Two small servo motors in a robot's forearm each hang from a plate, which must also let the belt be tensioned. The motor has a 30 mm pilot, 3 mm high, a 5 mm flange, and two holes for M4 × 10 screws on a 46 mm circle, at 45° to the forearm; on the second motor they lie on the other diagonal. The forearm offers a flat seat with M4 threads 28 mm ahead of and behind the motor's axis. The seat is milled 2 mm into the floor of a pocket, and its ends have 9.5 mm radii round the threads, so its edge lies 37.5 mm from the axis. Behind the rear motor, the pocket's upper corner is a quarter circle of 28.7 mm radius, its centre 10.5 mm behind the axis and 3 mm below it; from there the wall runs straight down. The belt pulls along the forearm with 70 N plus its tension and needs 1.5 mm of adjustment each way. Yearly need is 800.

The plate slides and the motor stays fixed to it, so the adjustment goes into the two outer holes. They are slots 4.5 mm wide, with 1.5 mm of travel each way along the forearm. A 30.2 mm hole in the middle locates the motor's pilot.

I choose 5 mm mild steel. It is thicker than the 3 mm pilot, gives the M4 threads seven turns, and lets the 10 mm screws end flush after passing the 5 mm flange. The ends taper to 7.5 mm radii round the slots, because square corners would strike the pocket's rounded corner. At full travel the plate clears it, and its tip, 35.5 mm from the axis, then reaches 37 mm, which leaves a gap of 0.5 mm to the seat's edge at 37.5 mm. With radii of 8 mm the tip would touch that edge, with nothing left for tolerance.

The outline is symmetrical, so turning the plate over puts its two threads on the other diagonal, and one part serves both motors. It is laser-cut, tapped in a jig and zinc-plated.

The model, in CadQuery:

```python
"""Wrist motor plate."""

import math
import cadquery as cq

CLEARANCE = {3: 3.4, 4: 4.5, 5: 5.5, 6: 6.6, 8: 9, 10: 11, 12: 13}

MOTOR_PILOT = 30
MOTOR_CIRCLE = 46
MOTOR_SCREW = 4
MOTOR_SCREWS = 2
PLATE_SHEET = 5
PLATE_SLOTS = 28


def tangents(circles):
    """The straight runs of an outline, each as its two ends."""
    runs = []
    for (ua, va, ra), (ub, vb, rb) in zip(circles, circles[1:] + circles[:1]):
        turn = math.atan2(vb - va, ub - ua) - math.acos((ra - rb) / math.hypot(ub - ua, vb - va))
        nu, nv = math.cos(turn), math.sin(turn)
        runs.append(((ua + nu * ra, va + nv * ra), (ub + nu * rb, vb + nv * rb)))
    return runs


def outline(circles):
    runs = tangents(circles)
    wire = cq.Workplane("XY").moveTo(*runs[0][0])
    for (_, b), (c, _) in zip(runs, runs[1:] + runs[:1]):
        wire = wire.lineTo(*b).tangentArcPoint(c, relative=False)
    return wire.close()


MOTOR_PLATE = [(PLATE_SLOTS, 0, 7.5), (16, 16, 5), (-16, 16, 5), (-PLATE_SLOTS, 0, 7.5), (-16, -16, 5), (16, -16, 5)]  # at full travel its tip stays 0.5 off the seat's edge

SLOT_TRAVEL = 1.5

plate = outline(MOTOR_PLATE).extrude(PLATE_SHEET)

# cut by the laser
plate = (
    plate.faces(">Z").workplane(origin=(0, 0, 0))
    .hole(MOTOR_PILOT + 0.2)
    .pushPoints([(-PLATE_SLOTS, 0), (PLATE_SLOTS, 0)])
    .slot2D(2 * SLOT_TRAVEL + CLEARANCE[4], CLEARANCE[4])
    .cutThruAll()
)

# a tapped hole is drawn at its thread's major diameter
plate = (
    plate.faces(">Z").workplane(origin=(0, 0, 0))
    .polarArray(MOTOR_CIRCLE / 2, 45, 360, MOTOR_SCREWS)
    .hole(MOTOR_SCREW)
)

result = plate
```
